- Passes the feed nut's pull to the slide in a roughness tester, without letting the feed screw's wobble steer the slide.
- All distances run along the rod's axis from the floor of a counterbore in the slide's post, toward the feed screw.
- Post: counterbore 4 mm wide and 1.1 mm deep, open to the outside; M2.5 thread from 0 to 3.3 mm. The case wall is 0.65 mm outside the post.
- Feed nut: brass, with a flat at 4.6 mm and a 2.0 mm cross hole from there inward. It must be free to slide and tilt a little on the rod.
- Feed screw: M4, turning in the nut; its surface is at 6.3 mm and mustn't be touched.
- Load: about 1 N across the rod in use, 37 N when the motor stalls.
- It is fitted from outside, after the nut is in place.
- 3,000 a year. Greased surroundings.

The nut has to be pulled along but left free sideways, so the rod is a screw with a plain tip on which the nut floats. It is turned from 303 stainless steel.

The tip is 1.95 mm thick. That gives 0.05 mm of play in the nut's hole, and it just passes through the M2.5 thread on the way in. It ends 6 mm from the head's seat, 0.3 mm short of the feed screw, and reaches 1.4 mm into the nut. The head's seat sets this depth, so nobody can screw the tip against the turning thread.

At stall the 37 N act about 1.9 mm from the root of the tip: 37 × 1.9 / 0.73 = 96 MPa, which 303 stands.

Under the head a neck 1.9 mm thick and 1 mm long gives the thread a run-out, so the head seats fully. The head is 3.8 mm wide and 1.1 mm high, flush with the post and clear of the case. Its slot is 1 mm wide and 0.5 mm deep.

The model, in CadQuery:

```python
"""Link rod. A shouldered screw with a plain tip, from the seat of its head."""

import cadquery as cq

LINK_D = 2.5
LINK_THREAD = 3.4
LINK_NECK = (1.9, 1)
LINK_HEAD, LINK_SLOT, LINK_TIP = (3.8, 1.1), (1, 0.5), (1.95, 6)
LINK_SINK = LINK_HEAD[0] + 0.2

crest = LINK_THREAD - (LINK_D - LINK_TIP[0]) / 2
profile = [
    (0, -LINK_HEAD[1]),
    (LINK_HEAD[0] / 2, -LINK_HEAD[1]),
    (LINK_HEAD[0] / 2, 0),
    (LINK_NECK[0] / 2, 0),
    (LINK_NECK[0] / 2, LINK_NECK[1]),
    (LINK_D / 2, LINK_NECK[1]),
    (LINK_D / 2, crest),
    (LINK_TIP[0] / 2, LINK_THREAD),
    (LINK_TIP[0] / 2, LINK_TIP[1]),
    (0, LINK_TIP[1]),
]
slot = cq.Workplane("XY", origin=(0, 0, -LINK_HEAD[1])).box(LINK_SINK, LINK_SLOT[0], 2 * LINK_SLOT[1])

link = (
    cq.Workplane("XZ")
    .polyline(profile)
    .close()
    .revolve(360, (0, 0), (0, 1))
    .faces(">Z")
    .edges()
    .chamfer(0.2)
    .cut(slot)
)

result = link
```
